An installer punching wires into a patch panel needs the colour code in view between the two rows of contacts.
- The label lies on the flat top of a plastic cover, 90.8 × 20.4 mm, and is centred on it.
- Rows of plastic blocks rise on both long sides, about 0.4 mm beyond the cover's top edges. Wires and fingers brush over the label during punching.
- It must show the colours of four pairs and the numbers of six ports, and stay readable for the life of the panel.
- It is put on by hand at the end of assembly.
- Indoors, -10 to 60 °C.
- 100,000 a year.

Nothing loads this part except rubbing wires and fingers, so a printed adhesive film is enough. Pale grey PET, 0.15 mm thick, resists tearing better than paper and adds almost no height.

It is 18.4 mm wide, which leaves 1 mm of cover visible along each long side. A label placed slightly off centre by hand then still lies flat and doesn't ride up against the blocks. The length is 68.5 mm, with about 11 mm free at each end.

The corners have a 2 mm radius, because a sharp corner is the first place where a passing wire would lift the film. The plain outline is die-cut from a roll.

CAD program (CadQuery, mm):

```python
"""Wiring label."""

import cadquery as cq

LABEL_L, LABEL_W, LABEL_R, FILM_T = 68.5, 18.4, 2, 0.15

result = (
    cq.Workplane("XY")
    .rect(LABEL_L, LABEL_W)
    .extrude(FILM_T)
    .edges("|Z")
    .fillet(LABEL_R)
)
```
